On the film path of a wrapping machine, a guide rod 14 mm thick and an idler roller 32 mm across slide together along slots in two side bars. A clamp lever at one end of the rod and a knob at the other fix the rod. Design the link, one outside each bar, that makes the same clamps hold the roller too.

Measure from the rod's axis and the bar's outer face. The roller's axis is 28 mm along the slot. Both rod and roller axle come through the 8.1 mm slot as 8 mm spigots. The axle's spigot ends 3 mm outside the bar, and the rod's M8 thread starts at that same 3 mm. The lever's foot is 20 mm across. The bar is 30 mm wide. On the side away from the roller, a screw head comes as near as 18.7 mm to the rod's axis.

Film pull puts at most 200 N on the roller, shared by two links. Dry room, wiped. 240 a year.

The lever presses only on the rod's end, so the link has to carry that grip over to the roller. A flat plate does it: clamped against the bar at one hole, it holds the roller's spigot in the other.

It is cut from 4 mm 304 sheet. That thickness puts its face 1 mm beyond the start of the rod's thread, so that lever and knob press on the link before they come to the end of the thread. A 3 mm plate would only be level with that start: 3 mm sheet can come 0.1 mm under size, and then neither lever nor knob grips. The roller's spigot fills 3 mm of its hole's depth and ends 1 mm below the link's face.

The two 8 mm holes are reamed, 28 mm apart, so that the roller follows the rod without slack. This spacing leaves 28 − 7 − 16 = 5 mm between rod and roller, so that the roller turns clear of the rod; the film runs under both, not between them.

The ends are rounded to 10 mm radius. They give the lever's 20 mm foot its full seat, bear on the bar about 6 mm each side of the slot, and stay 8.7 mm from the screw head. Strength is no issue: 100 N / (12 × 4 mm²) = 2 MPa beside a hole. The shape is symmetrical, so one part fits both bars.

The model, in CadQuery:

```python
"""Steering link. X runs along the slot: the axis of the guide rod (web bar) is at x = -219, the roller's at x = -191. The plate fills y = 0 to 4; either face may lie on the bar."""

import cadquery as cq

WEB_BAR_S = -219
STEERING_S = -191
SPIGOT_D = 8
LINK_T = 4  # the rod's thread starts at 3

# Ties the sliding idler to the web bar, so that lever and knob clamp both; against the slots' ends they stand square
holes = [(WEB_BAR_S, 0), (STEERING_S, 0)]
result = (
    cq.Workplane("XZ")
    .center((WEB_BAR_S + STEERING_S) / 2, 0)
    .slot2D(STEERING_S - WEB_BAR_S + 20, 20)
    .extrude(-LINK_T)
    .cut(cq.Workplane("XZ").pushPoints(holes).circle(SPIGOT_D / 2).extrude(-LINK_T))
)
```
